The body joins a wire seal and a guide tube to a plastic bottle cap. Heights are from its bearing face on the cap.

- Cap: flat seat 21.6 mm across; hexagon pocket 14.2 mm across flats, 5.2 mm deep; bore 12.2 mm to -6.5, then 14.3 mm to -9.5, where a 12 x 1.5 O-ring seals.
- Held from below by an M10 washer, 2 mm thick, and an M10 x 1 nut, 5 mm high, without clamping the plastic.
- Tube: M6 x 0.75, bore 3.8 mm, end at +0.8; 5 mm pilot, 3 mm long.
- Rubber seal: 7.8 mm across, shoulder at +20.5, 45 degree taper from +15.7; three 1.7 mm wire holes on a 2.7 mm circle.
- Pusher: 7.7 mm sleeve, 3.5 mm long, under a 9.5 mm flange; it must stop after 2.54 mm.
- Clamping nut: 7/16-20 UNF, threaded from +15.7 to +22.3 before tightening, 1.5 N m.
- Steam at 121 °C; 2,000 a year.

Creep rules out a plastic clamp, so the fixing closes on steel. The 12 mm shank ends at -9.75, 0.25 mm beyond the cap's bore, and the washer locks on that shoulder. Below it, an M10 spigot runs to -17.5, past the nut.

The piece is turned from 316L bar in two set-ups. Between them a hexagon, 14 mm across flats and 5 mm long, is milled to carry the torque.

The top face is at +21.46, where the pusher's flange lands after 2.54 mm. The 7.8 mm chamber narrows at 45 degrees to 4.4 mm, the width across the three wire holes. A 1.2 mm funnel then leads the wires into a 3.8 mm throat, flush with the tube's bore.

The tube's thread has a plain 6.1 mm mouth below it, 5.5 mm long, to steady the tube. A relief under the upper thread lets the threading tool run out.

CAD program (build123d, mm):

```python
"""Gland body."""

from math import radians, tan
from build123d import *

CAP_H = 25
DISH_DEPTH = 0.8
HUB_H = 9.5
SHANK_LEAD = 0.5
LEAD_ANGLE = 20
BASE_D, BASE_H = 20, 2
CONE_TOP_D, CONE_TOP = 11.5, 12.5
THREAD_D, PITCH = 11.11, 1.27  # 7/16-20 UNF
ROOT_D, RELIEF_L = 9.4, 2.5  # relief below the thread
CHAMBER_D, SEAT_ANGLE = 7.8, 45
FUNNEL_L = 1.2  # gathers the wires from their holes into the throat
KEY_AF, KEY_D, KEY_L = 14, 15.8, 5  # hexagon that leads the nut's torque into the cap
SHANK_D = 12
HUB_PLAY = 0.25  # the shank stands past the hub, so that the back nut locks on steel alone
SPIGOT_D = 10
SPIGOT_END = -17.5
SOCKET_D, SOCKET_L = 6.1, 5.5  # plain mouth that steadies the tube below its thread
PORT_DRILL, TAP_ROOM = 5.25, 1.2  # tapped port for the tube
EDGE, FINE_EDGE, THREAD_EDGE = 0.3, 0.15, 0.65
GLAND_H = 26
NUT_H = 12.7
NUT_ROOF = 2
FLANGE_T = 0.8
SLEEVE_L = 3.5
TURNS = 2
SEAL_BAND = 4.8
WIRE_HOLE = 1.7
WIRE_PCD = 2.7
TUBE_D = 6
TUBE_BORE = 3.8
LEAD_SLOPE = tan(radians(LEAD_ANGLE))
BODY_Z = CAP_H - DISH_DEPTH
SHANK_END = -HUB_H - HUB_PLAY
NUT_Z = CAP_H + GLAND_H - NUT_H
NUT_DEPTH = NUT_H - NUT_ROOF
FOLLOWER_L = SLEEVE_L + FLANGE_T
SEAL_Z = NUT_Z + NUT_DEPTH - FOLLOWER_L
SQUEEZE = TURNS * PITCH
BODY_TOP = SEAL_Z + SLEEVE_L - SQUEEZE - BODY_Z
THREAD_FROM = CONE_TOP + RELIEF_L
THREAD_DEPTH = (THREAD_D - ROOT_D) / 2
SEAT_TOP = SEAL_Z - SEAL_BAND - BODY_Z
FUNNEL_D = WIRE_PCD + WIRE_HOLE
SEAT_BOTTOM = SEAT_TOP - (CHAMBER_D - FUNNEL_D) / 2 / tan(radians(SEAT_ANGLE))
SHANK_END_D = SHANK_D - 2 * SHANK_LEAD * LEAD_SLOPE
PORT_TOP = DISH_DEPTH
SOCKET_TOP = SPIGOT_END + SOCKET_L


def corners(sketch, *points):
    """The vertices of a sketch that lie at the given points."""
    return [sketch.vertices().sort_by_distance(point)[0] for point in points]


spigot_end, socket_mouth = (SPIGOT_D / 2, SPIGOT_END), (SOCKET_D / 2, SPIGOT_END)
chamber_mouth = (CHAMBER_D / 2, BODY_TOP)
with BuildPart() as body:
    with BuildSketch(Plane.XZ) as section:
        Polygon(
            # spigot, shank and key
            spigot_end, (SPIGOT_D / 2, SHANK_END), (SHANK_END_D / 2, SHANK_END),
            (SHANK_D / 2, SHANK_END + SHANK_LEAD), (SHANK_D / 2, -KEY_L), (KEY_D / 2, -KEY_L), (KEY_D / 2, 0),
            # conical base
            (BASE_D / 2, 0), (BASE_D / 2, BASE_H), (CONE_TOP_D / 2, CONE_TOP),
            # relief and thread
            (ROOT_D / 2, CONE_TOP), (ROOT_D / 2, THREAD_FROM), (THREAD_D / 2, THREAD_FROM),
            (THREAD_D / 2, BODY_TOP - THREAD_DEPTH), (ROOT_D / 2, BODY_TOP),
            # seal chamber, seat, funnel and throat
            chamber_mouth, (CHAMBER_D / 2, SEAT_TOP), (FUNNEL_D / 2, SEAT_BOTTOM),
            (TUBE_BORE / 2, SEAT_BOTTOM - FUNNEL_L), (TUBE_BORE / 2, PORT_TOP),
            # port for the tube
            (PORT_DRILL / 2, PORT_TOP), (PORT_DRILL / 2, PORT_TOP - TAP_ROOM), (TUBE_D / 2, PORT_TOP - TAP_ROOM),
            (TUBE_D / 2, SOCKET_TOP), (SOCKET_D / 2, SOCKET_TOP), socket_mouth,
            align=None)
        chamfer(corners(section, spigot_end), THREAD_EDGE)
        chamfer(corners(section, socket_mouth, (KEY_D / 2, -KEY_L)), EDGE)
        chamfer(corners(section, chamber_mouth), FINE_EDGE)
    revolve(axis=Axis.Z)
    # flats of the key
    with BuildSketch():
        Circle(BASE_D / 2)
        RegularPolygon(KEY_AF / 2, 6, major_radius=False, mode=Mode.SUBTRACT)
    extrude(amount=-KEY_L, mode=Mode.SUBTRACT)

result = body.part
```
